- Top of a toy robot's head, on which children build with bricks.
- Datum: the flat top, z 0; x left, y rear from the robot's middle; mm.
- Brick pins: at least 20 holes at 8 pitch, bore 4.85, 7.8 deep, the last 0.8 open for the pin's lip, counterbore 6.2 × 0.8.
- Head below: about 78 wide, y −36 to 42. Its upper edge lies 3.4 below the datum at the middle of the front, over a camera, 11.6 at x ±25, and 6 to 10 along sides and rear. Near y −8 the inner faces of its sides lie at x ±35.4, and this piece locates them.
- Screws from below at (±34.3, 8) and (±34.3, 33), seats z −11.7.
- Circuit board: upper face z −9.1, from y 20.5 rearward, screws (±26.5, 27.3). Its socket, 9.9 × 4.5, opens upward at y 24.3.
- Three flush keys at y 35.4, x 0 and ±10: a row of 31 × 5.7 with round ends, the middle key 7.5 across. They hang on one strip, whose two sleeves stand on the board round its screw bosses, 7 across and up to z −4.65; this piece holds them down.
- Load: 100 g of bricks, thumbs pressing pins in, falls from 0.75 m. Indoors.
- 20,000 a year.

The holes decide this piece. A moulded bore needs draft, yet the pin wants 4.85 mm. Each hole therefore has four flats that close in to exactly 4.85 mm at 7 mm depth, where its tube ends and the pin's lip springs out. The corners between the flats are relieved to about 5.4 mm.

There are 22 holes: four rows of five, and two more beside the socket. The tubes are 6.75 mm across at their ends, which leaves 1.25 mm between neighbours. Ribs 1.3 mm thick join them and carry a thumb's push into the 2 mm roof. The ribs also cross under each hole, so a pin cannot reach the board, which they clear by 0.3 mm.

ABS is tough enough for falls and takes thread-forming screws in its bosses. The cap is injection moulded and parted along its wavy lower edge; windows for keys and socket are shut off between the mould's halves.

The model, in CadQuery:

```python
"""Cap. Its flat top, z 0 in the brief, lies at z 85.7 here; x and y are the brief's."""

import math
import cadquery as cq

Z = cq.Vector(0, 0, 1)
SIDES = (1, -1)
DRAFT, BOSS_DRAFT = 0.6, 0.9
FAR = 75
TOP_Z = 85.7
NECK = (48.4, 40.4, -45.3, 69, 18.5, 44.1, 9, 0.9)
CROWN = (84, 38.6, -36.2, 65, 18, 42.4, 9, 0.9)
CAP_WALL = 2
CAP_EDGE_FRONT = [(0, 82.5), (6, 82.3), (11, 81.9), (13.7, 81.1), (16.5, 79), (19.3, 76.7), (22, 74.9), (25, 74.3), (28.5, 74.7), (32, 75.8), (36, 77.6), (40, 78.4), (46, 78.5)]  # x, z
CAP_EDGE_SIDE = [(-15, 78.6), (0, 79), (14, 79.3), (24, 79.3), (31, 78.5), (38, 76.6), (46, 75.8)]  # y, z
CAP_FLAT = (TOP_Z, 30.3, -11.5, 900, 8, 30.5, 6, 0)
BROW = [(0, 0), (6, 0.15), (11, 0.7), (14, 1.7), (17, 3.6), (20, 5.8), (24, 8.5), (45, 22)]  # x, fall of the arch over the camera
CAP_PROUD, CAP_BEVEL, LOBE_FALL = 0.25, 1.6, 7.2
PIN_PITCH, PIN_BORE, PIN_DEPTH, PIN_RECESS, PIN_RECESS_DEPTH = 8, 4.85, 7.8, 6.2, 0.8
PIN_CATCH = PIN_DEPTH - PIN_RECESS_DEPTH
GRID_Y, PIN_CORNERS, PIN_TUBE, GRID_RIB = -6.8, 5.45, 6.75, 1.3
TOP_HOLES = [(PIN_PITCH * i, GRID_Y + PIN_PITCH * j) for i in range(-2, 3) for j in range(5) if j < 4 or abs(i) == 2]
KEY_Y = 35.4
KEY_ROW = (31.5, 6.2)
KEY_D = 8
TOP_PORT_Y = 24.3
TOP_BOARD_Z = 76.6
KEY_WEB = (80.1, 0.95)
MARK_DEPTH, PORT_MARK = 0.25, (29, 3.4)
TOP_SCREWS = [(s * 26.5, 27.3) for s in SIDES]
CAP_SCREWS = [(s * 34.3, y) for s in SIDES for y in (8, 33)]
LUG_Z, LUG_T = 72, 2
PILOT = 1.6
BOSS_D = 4.2
SMALL_PILOT = 1.35
PORT = (9.9, 4.5)


def slope(degrees):
    return math.tan(math.radians(degrees))


def post(at, way, length, d, draft=DRAFT):
    """A round boss or core pin of diameter d at `at`, which narrows along `way`; a negative draft widens it."""
    at = cq.Vector(*at)
    if draft:
        return cq.Solid.makeCone(d / 2, d / 2 - length * slope(draft), length, at, way)
    return cq.Solid.makeCylinder(d / 2, length, at, way)


def block(x0, x1, y0, y1, z0, z1, draft=DRAFT):
    """A rib or pocket with that outline at z0, which narrows toward z1."""
    w, d, h = abs(x1 - x0), abs(y1 - y0), abs(z1 - z0)
    lean = h * slope(draft)
    wedge = cq.Solid.makeWedge(w, h, d, lean, lean, w - lean, d - lean).moved(cq.Location((-w / 2, 0, -d / 2)))
    return wedge.moved(cq.Location(((x0 + x1) / 2, (y0 + y1) / 2, z0), (1, 0, 0), 90 if z1 > z0 else -90))


def pilot(at, way, depth, d=PILOT):
    """The cored hole for a thread-forming screw, with its lead-in."""
    return post(at, way, depth, d + depth * slope(0.7), 0.7).fuse(post(at, way, 0.4, d + 0.6, 35))


def interpolate(table, x):
    k = min(max(sum(a <= x for a, _ in table), 1), len(table) - 1)
    (a, u), (b, v) = table[k - 1], table[k]
    return u + (v - u) * (x - a) / (b - a)


def plan(row, inset=0.0):
    """The outline of one row seen from above: a bowed front, nearly straight sides and a flat back."""
    height, half, front, arc, nose, rear, tail, spread = row
    half, front, arc, nose, rear, tail = half - inset, front + inset, arc - inset, nose - inset, rear - inset, tail - inset
    side = lambda y: half + y * slope(spread)
    cheek = front + arc - math.sqrt(arc ** 2 - side(front + 10) ** 2)
    outline = (
        cq.Workplane("XY", origin=(0, 0, height))
        .moveTo(-side(cheek), cheek)
        .threePointArc((0, front), (side(cheek), cheek))
        .lineTo(side(rear), rear)
        .lineTo(-side(rear), rear)
        .close()
    )
    face = cq.Face.makeFromWires(outline.val())
    face = face.fillet2D(nose, sorted(face.Vertices(), key=lambda v: v.Y)[:2])
    return face.fillet2D(tail, sorted(face.Vertices(), key=lambda v: v.Y)[-2:])


def stations(row, inset):
    """Points round the left half of a plan, from its nose to its back."""
    edges = sorted((e for e in plan(row, inset).Edges() if e.positionAt(0.5).x > -1), key=lambda e: e.positionAt(0.5).y)
    points = []
    for k, (edge, count) in enumerate(zip(edges, (12, 11, 9, 5, 6))):
        ends = sorted((0, 1), key=lambda t: edge.positionAt(t).y if 0 < k < 4 else edge.positionAt(t).x)
        start, end = {0: (0.5, ends[1]), 4: (ends[1], 0.5)}.get(k, ends)
        points += [edge.positionAt(start + (end - start) * i / count) for i in range(count)]
    return points + [edges[-1].positionAt(0.5)]


def roof(x, y, rim):
    """Height of the cap: flat on top, falling to two lobes in front with the brow between them; rim is 1 at the bevel and 0 at the flat."""
    ramp = lambda v, a, b: min(max((v - a) / (b - a), 0), 1)
    ahead = max(CAP_FLAT[2] - y, 0)
    lobe = TOP_Z - LOBE_FALL * (ahead / 23) ** 1.8 - (2.4 * ramp(y, -34, -16) + (1 + 1.7 * ramp(x, 8, 36)) * ramp(y, 24, 39)) * rim ** 1.9
    brow = TOP_Z - 0.4 * (ahead / 25) ** 2 - interpolate(BROW, x) if ahead else 0
    blend = max(1.2 - abs(lobe - brow), 0) ** 2 / 4.8 * ramp(ahead, 0, 12)
    return min(max(lobe, brow) + blend, TOP_Z)


def ring(points):
    loop = points + [cq.Vector(-p.x, p.y, p.z) for p in points[-2:0:-1]]
    return cq.Wire.assembleEdges([cq.Edge.makeSpline(loop, periodic=True, parameters=list(range(len(loop) + 1)))])


def loft_sides(rings, ruled=False):
    """The faces of a loft without its end caps, which have a single edge."""
    return [f for f in cq.Solid.makeLoft(rings, ruled).Faces() if len(f.Edges()) > 1]


def cap_skin(wall=0.0):
    """The cap as a solid: a band that follows the head, a bevel, and the roof lofted in to the flat."""
    def on_head(inset, heights):
        return [a + (b - a) * ((z - a.z) / (b.z - a.z)) for a, b, z in zip(stations(NECK, inset), stations(CROWN, inset), heights)]

    edge = [interpolate(CAP_EDGE_FRONT, p.x) if p.y < CAP_EDGE_SIDE[0][0] else interpolate(CAP_EDGE_SIDE, p.y) for p in stations(CROWN, -0.5)]
    high = [roof(p.x, p.y, 1) for p in on_head(CAP_BEVEL, [z + 4 for z in edge])]
    foot = ring(on_head(wall - CAP_PROUD, [68] * len(edge)))
    band = ring(on_head(wall - CAP_PROUD, [(e + h) / 2 - 0.4 * wall for e, h in zip(edge, high)]))
    brim = on_head(CAP_BEVEL + 0.7 * wall, [h - 0.8 * wall for h in high])
    flat = stations(CAP_FLAT, 0.3 * wall)
    rings = [ring(brim)]
    for t in (0.15, 0.3, 0.46, 0.63, 0.81, 1):
        spots = [a + (b - a) * t for a, b in zip(brim, flat)]
        rings.append(ring([cq.Vector(p.x, p.y, (roof(p.x, p.y, 1 - t) if t < 1 else TOP_Z) - wall) for p in spots]))
    faces = [
        cq.Face.makeFromWires(foot),
        *loft_sides([foot, band, rings[0]], ruled=True),
        *loft_sides(rings),
        cq.Face.makeFromWires(rings[-1]),
    ]
    return cq.Solid.makeSolid(cq.Shell.makeShell(faces)).fix()


def under_cap():
    """All that lies below the cap's wavy edge. The front part falls forward by 0.6 degrees, for draft."""
    (y, z), (x, corner) = CAP_EDGE_SIDE[0], CAP_EDGE_FRONT[-1]
    front = (
        cq.Workplane("XZ", origin=(0, y + 1, 0))
        .spline([(-a, b) for a, b in CAP_EDGE_FRONT[:0:-1]] + CAP_EDGE_FRONT)
        .lineTo(FAR, corner)
        .lineTo(FAR, -10)
        .lineTo(-FAR, -10)
        .lineTo(-FAR, corner)
        .lineTo(-x, corner)
        .close()
    )
    side = (
        cq.Workplane("YZ")
        .spline(CAP_EDGE_SIDE)
        .lineTo(FAR, CAP_EDGE_SIDE[-1][1])
        .lineTo(FAR, -10)
        .lineTo(y, -10)
        .lineTo(y, z)
        .close()
        .extrude(FAR, both=True)
    )
    return side.union(cq.Solid.extrudeLinear(front.val(), [], cq.Vector(0, -FAR, -FAR * slope(DRAFT))))


def top_holes():
    """Pin holes whose four flats close in to the standard's bore where their tube ends; there the pin's lip springs out under them."""
    half, below = PIN_BORE / 2 + (PIN_CATCH - PIN_RECESS_DEPTH) * slope(DRAFT), -PIN_RECESS_DEPTH
    flats = block(-half, half, -half, half, below, -PIN_DEPTH - 1).rotate(cq.Vector(0, 0, 0), Z, 45)
    lead_in = block(-half - 0.4, half + 0.4, -half - 0.4, half + 0.4, below, below - 0.4, 45).rotate(cq.Vector(0, 0, 0), Z, 45)
    corners = post((0, 0, 0), Z * -1, PIN_DEPTH + 0.1, PIN_CORNERS)
    recess = post((0, 0, 1), Z * -1, 1 - below, PIN_RECESS + 0.13, 2)
    hole = (
        cq.Workplane(obj=flats)
        .union(lead_in)
        .union(post((0, 0, below), Z, 2, PIN_RECESS + 1, 0))
        .intersect(cq.Workplane(obj=corners).union(recess))
        .solids()
        .val()
    )
    return [hole.moved(cq.Location((x, y, TOP_Z))) for x, y in TOP_HOLES]


def grid_ribs():
    """They join the tubes, and cross under each hole to bar it"""
    foot, reach, half = TOP_Z - PIN_DEPTH - 1, PIN_TUBE / 2 - 0.2, GRID_RIB / 2
    rows = [[(x, y) for x, y in TOP_HOLES if y == row] for row in sorted({y for _, y in TOP_HOLES})]
    columns = [[(x, y) for x, y in TOP_HOLES if x == column] for column in sorted({x for x, _ in TOP_HOLES})]
    runs = rows[:-1] + [[hole] for hole in rows[-1]]
    return ([block(run[0][0] - reach, run[-1][0] + reach, run[0][1] - half, run[0][1] + half, foot, TOP_Z - 1, -DRAFT) for run in runs] +
            [block(run[0][0] - half, run[0][0] + half, run[0][1] - reach, run[-1][1] + reach, foot, TOP_Z - 1, -DRAFT) for run in columns])


def cap_fittings():
    """Under the roof: tubes round the pin holes, screw bosses, and ribs that stand inside the head's sides to locate them, and ribs that hold the keys' strip down"""
    parts = [post((x, y, LUG_Z + LUG_T), Z, 13, BOSS_D, -DRAFT) for x, y in CAP_SCREWS]
    parts += [block(s * 32, s * 35.2, -8.65, -7.35, TOP_Z, 76.5) for s in SIDES]
    parts += [block(s * 34.6, s * 40, y - 0.6, y + 0.6, TOP_Z, 79.6) for s in SIDES for y in (-8, *sorted({y for _, y in CAP_SCREWS}))]
    for x, y in TOP_SCREWS:
        parts.append(post((x, y, TOP_BOARD_Z), Z, 9, BOSS_D - 0.2, -BOSS_DRAFT))
        parts.append(block(x - 3.3, x + 3.3, y - 0.65, y + 0.65, TOP_Z, sum(KEY_WEB) + 0.05))
    tubes = [post((x, y, TOP_Z - PIN_CATCH), Z, PIN_CATCH - 1, PIN_TUBE, -0.8) for x, y in TOP_HOLES]
    pilots = [pilot((x, y, LUG_Z + LUG_T), Z, 7) for x, y in CAP_SCREWS] + [pilot((x, y, TOP_BOARD_Z), Z, 6, SMALL_PILOT) for x, y in TOP_SCREWS]
    return (
        cq.Workplane(obj=parts[0].fuse(*parts[1:]).clean())
        .intersect(cap_skin(CAP_WALL / 2))
        .union(cq.Workplane().newObject(tubes + grid_ribs()))
        .cut(cq.Compound.makeCompound(pilots))
    )


def cap_windows():
    """For the keys and the top port."""
    port = cq.Workplane("XY", origin=(0, TOP_PORT_Y, TOP_Z - CAP_WALL - 0.1))
    keys = cq.Workplane("XY", origin=(0, KEY_Y, KEY_WEB[0]))
    key_height = TOP_Z + 1 - KEY_WEB[0]
    port_window = port.rect(PORT[0] + 0.6, PORT[1] + 0.6).extrude(CAP_WALL + 1)
    corners = (
        cq.Workplane("XY", origin=(0, TOP_PORT_Y, TOP_Z - CAP_WALL - 0.1))
        .pushPoints([(s * (PORT[0] / 2 - 0.6), PORT[1] / 2 + 0.2) for s in SIDES])
        .rect(1.8, 1.8)
        .extrude(CAP_WALL + 1)
    )
    key_window = keys.slot2D(*KEY_ROW).extrude(key_height)
    middle = cq.Workplane("XY", origin=(0, KEY_Y, KEY_WEB[0])).circle(KEY_D / 2).extrude(key_height)
    return port_window.union(corners).solids().vals() + key_window.union(middle).solids().vals()


def port_mark():
    """A fine ring behind the top port."""
    y, d = PORT_MARK
    return cq.Workplane("XY", origin=(0, y, TOP_Z - MARK_DEPTH)).circle(d / 2).circle((d - 1) / 2).extrude(1).val()


def make_cap():
    return (
        cq.Workplane(obj=cap_skin())
        .cut(under_cap())
        .cut(cap_skin(CAP_WALL))
        .union(cap_fittings())
        .cut(cq.Compound.makeCompound([*top_holes(), *cap_windows(), port_mark()]))
    )


result = make_cap()
```
